Please design the support for the cover panels that close the front and back of our ironworker's stand. Each panel is 1.9 mm sheet, weighs about 2 kg and must come off with a screwdriver. It carries no working load, but feet and stock knock against it.

With x from the machine's middle, y from its centre line and z from the floor:

- The panels' inner faces lie at y ±180.
- Each has 7 mm holes for M6 × 10 pan-head screws at z 52 and 168, at both x −166 and x 289. Its far left end is held elsewhere.
- The steel deck above has its underside at z 191.25 and its edges at y ±183.
- The right leg's face is at x 304, and the feet's tops are at z 25.4.

One support serves one pair of holes, and the same piece must fit all four places: 800 a year.

A flat strip that hangs from the deck is enough. The 2 kg panel hardly loads it; what counts is a knock. At the lower screw, 139 mm under the deck, the strip takes about 770 N before it yields (454 mm³ at 235 N/mm²). A harder blow only bends it, and it can be bent back. It is laser cut from 9.53 mm S235 and welded to the deck's underside by its upper end. Its outer face lies at y 180, so the panel rests flat on it and the strip stays 3 mm inside the deck's edge.

The two holes are tapped M6. With 1.9 mm of panel under the head, a 10 mm screw reaches 8.1 mm into the thread and doesn't come out behind. The panel's own sheet would hold fewer than two turns.

The strip is 30 mm wide, 15 each side of the screws. That is the most that fits at x 289, where its edge meets the right leg. It runs from z 37 to the deck, 154 mm, and ends 11.6 mm above the level of the feet. With no left or right hand, one piece fits all four places.

The model, in OpenSCAD:

```openscad
// Panel post, drawn lying: x = 0 is the line of its screws, y is the machine's z (height above the floor),
// and z runs through the strip's thickness.

$fn = 96;

T10 = 9.53;
T32 = 31.75;
DECK_Z = 223;
UNDER_DECK = DECK_Z - T32;
POST_W = 30;
POST_HOLES_Z = [52, 168];
HOLE_D = 6;
eps = 0.01;

module oblong(x0, x1, y0, y1) {
    translate([x0, y0]) square([x1 - x0, y1 - y0]);
}

module holes(points, diameter, z0, z1) {
    for (p = points)
        translate([p[0], p[1], z0 - eps])
            cylinder(d = diameter, h = z1 - z0 + 2 * eps);
}

module panel_post() {
    difference() {
        linear_extrude(T10)
            oblong(-POST_W / 2, POST_W / 2, POST_HOLES_Z[0] - POST_W / 2, UNDER_DECK);
        holes([for (z = POST_HOLES_Z) [0, z]], HOLE_D, 0, T10);
    }
}

panel_post();
```
